Solder wire leaves a feeder through a screwed-in nozzle, and something must hold that nozzle under the drive wheels. The holder hangs on the lower edge of an 8 mm plate with two M3 threads, 16 mm apart on the edge's centre line. Measured from the first thread, the wire's axis lies 7.4 mm toward the second and 14 mm in front of the plate's centre. The nozzle has an M6 thread 8.5 mm long with a 1.5 mm neck, and a collar that stops against the holder's underside. A 4 mm cable must also be held, parallel to the wire and in front of it, by a P-clip whose M3 screw sits 7 mm beside the cable. If the wire jams, the stepper pushes down on the nozzle with 33 N at most. The feeder rides on a robot indoors, and 400 are made a year.

A plain block does all of this, so I mill one from 6061, 26 × 24 × 10 mm. The 10 mm height takes the nozzle's thread and neck exactly and lets its collar seat below.

The nozzle hangs well in front of the plate, so a jam tries to lever the block off. About the plate's rear edge, 33 N × 18 mm is held by two screws at 4 mm, or some 75 N each, which is little for M3. Their heads lie in counterbores in the underside and leave 6.5 mm of metal to clamp.

The M6 thread keeps 3 mm of wall to the front face. The clip's M3 hole goes into that face, 7 mm beside the wire's axis, which brings the cable directly in front of the wire. It is tapped in a jig, as it lies square to the other holes.

The part in build123d (millimetres):

```python
"""Outlet guide. y is up and z points to the front.

The plate's rear face is z = 0 and its lower edge y = -24; its first thread is at x = 5, z = 4.
"""

from collections import namedtuple
from build123d import *

DOWN = (0, 0, -1)
PLUS_Y = (0, 1, 0)
ON = (Align.CENTER, Align.CENTER, Align.MIN)
PITCH = {3: 0.5, 4: 0.7, 5: 0.8, 6: 1, 8: 1.25, 12: 1, 16: 1.5, 25: 1.5}
CLEAR = {3: 3.4, 4: 4.5, 5: 5.5, 6: 6.6, 8: 9}
COUNTERBORE = {3: (6.2, 3.5), 4: (7.5, 4.5), 5: (9.5, 5.3)}
Holes = namedtuple("Holes", "kind points way d depth through", defaults=[False])


def corners_of(u, v):
    return [(u[0], v[0]), (u[1], v[0]), (u[1], v[1]), (u[0], v[1])]


def tapped(points, way, size, depth, through=False):
    return [Holes("tap", points, way, size, depth, through)]


def counterbored(points, way, size, depth):
    return [Holes("seat", points, way, *COUNTERBORE[size]), Holes("drill", points, way, CLEAR[size], depth, True)]


LINES = {"elbow power": (-6.8, 0, 5), "lift power": (-4.5, 5.2, 5), "roll power": (-4.5, -5.2, 5), "brake": (-1.8, 0, 3), "earth": (2, 1.5, 2.5),
         "elbow encoder": (7.3, 0, 4), "lift encoder": (5.4, 5, 4), "roll encoder": (5.4, -5, 4), "stepper": (0.6, 7.5, 3.5), "iron": (0.7, -7, 4)}
BELLY_Z = 216
FEEDER_AT = (222, -12, 170)
MOUNT_T, MOUNT_SPACER = 6.35, (8, 6)
MOUNT_Z = BELLY_Z - MOUNT_SPACER[1] - MOUNT_T
FEEDER_Y = (-24, MOUNT_Z - FEEDER_AT[2])
FEEDER_T = 8
WIRE_D = 0.8
WIRE_Z = 18
FEED_WHEEL_D = 24
TUBE_D = 3
WIRE_X = (FEED_WHEEL_D + WIRE_D) / 2
OUTLET_X = (0, 26)
OUTLET_H = 10
GUIDE_TOP = 24
OUTLET_SCREWS = (5, 21)
OUTLET_Y0 = FEEDER_Y[0] - OUTLET_H
Clip = namedtuple("Clip", "bore t width reach")  # P-clips for the 4 mm cable and for a 3 mm tube that is held elsewhere; reach is from the bore's middle to the screw
CLIP, TUBE_CLIP = (Clip(bore, 1, 8, 7) for bore in (LINES["iron"][2], TUBE_D))
OUTLET_HOLES = [
    *counterbored([(x, OUTLET_Y0, FEEDER_T / 2) for x in OUTLET_SCREWS], PLUS_Y, 3, OUTLET_H),
    *tapped([(WIRE_X, OUTLET_Y0, WIRE_Z)], PLUS_Y, 6, OUTLET_H, True),
    *tapped([(WIRE_X - CLIP.reach, OUTLET_Y0 + OUTLET_H / 2, GUIDE_TOP)], DOWN, 3, 7.5),
]


def sink(points, way, d, depth, mode=Mode.SUBTRACT):
    with Locations(*[Plane(p, z_dir=way) for p in points]):
        Cylinder(d / 2, depth, align=ON, mode=mode)


def core_depth(holes):
    """How deep the tapping drill goes under a blind thread."""
    return holes.depth + 2 * PITCH[holes.d]


def drill(table):
    for holes in table:
        sink(holes.points, holes.way, holes.d, holes.depth)
        if holes.kind == "tap" and not holes.through:
            sink(holes.points, holes.way, holes.d - PITCH[holes.d], core_depth(holes))


def flat_shape(plane, corners, radius=0):
    with BuildSketch(plane) as shape:
        turn = sum(a[0] * b[1] - a[1] * b[0] for a, b in zip(corners, corners[1:] + corners[:1]))
        Polygon(*(corners if turn > 0 else corners[::-1]), align=None)
        if radius:
            fillet(shape.vertices(), radius)
    return shape.sketch


def across(y):
    """The plane of x and z at y; its normal is -y."""
    return Plane.XZ.offset(-y)


with BuildPart() as guide:
    extrude(flat_shape(across(FEEDER_Y[0]), corners_of(OUTLET_X, (0, GUIDE_TOP)), 2), OUTLET_H)
    drill(OUTLET_HOLES)

result = guide.part
```
